The cables of a tap-off unit leave through a removable plate on the box's right wall. This part seals the plate to the wall.
- The wall has a window 72 mm wide and 324 mm high. The plate covers it centrally and measures 110 x 362 mm, with 8 mm corners.
- Eight M6 studs hold the plate. From the window's centre they stand 45.5 mm to each side, at 57.2 and 171.5 mm above and below.
- A washer on each stud, 12 mm in diameter and 1.6 mm thick, sets the gap between wall and plate.
- Both faces are powder-coated sheet, the plate 2.66 mm thick. It must not bulge between studs 114 mm apart.
- Keep out dust and water jets (IP55), with the air inside near 60 °C.
- The plate comes off when cables are fitted, and the seal must work again afterwards.
- 2,000 units a year, one in each.

Thin sheet between studs 114 mm apart calls for a soft seal, so this is closed-cell EPDM foam, cut with a steel-rule die. It gives about 20 kPa when squeezed by a quarter, and about 30 kPa when squeezed by a third, as here. Over 0.0155 m² it pushes back with some 465 N, or 58 N a stud.

The foam is 2.4 mm thick when free. The washers stop the plate at 1.6 mm, which squeezes it by a third however hard the nuts are tightened. It can then recover when the plate comes off.

The band is 19 mm wide and fills the whole overlap between plate and window. The holes are 12.4 mm, so the washers stand in them and touch wall and plate, not foam. This leaves 3.3 mm of foam on each side of a washer, and the seal runs unbroken between the studs and the window.

The part in build123d (millimetres):

```python
"""Gland gasket."""

from build123d import *

GLAND_W = 110
GLAND_H = 362
GLAND_RIM = 19
GLAND_SEAL = 2.4
GLAND_STUDS = [(s * (GLAND_W - GLAND_RIM) / 2, (i - 1.5) * (GLAND_H - GLAND_RIM) / 3) for s in (-1, 1) for i in range(4)]
width = GLAND_W
height = GLAND_H
band = GLAND_RIM
t = GLAND_SEAL
holes = GLAND_STUDS

with BuildPart() as p:
    with BuildSketch():
        RectangleRounded(width, height, 8)
        RectangleRounded(width - 2 * band, height - 2 * band, 3, mode=Mode.SUBTRACT)
        for at in holes:
            with Locations(at):
                Circle(12.4 / 2, mode=Mode.SUBTRACT)  # for a washer that stops the squeeze
    extrude(amount=t)

result = p.part
```
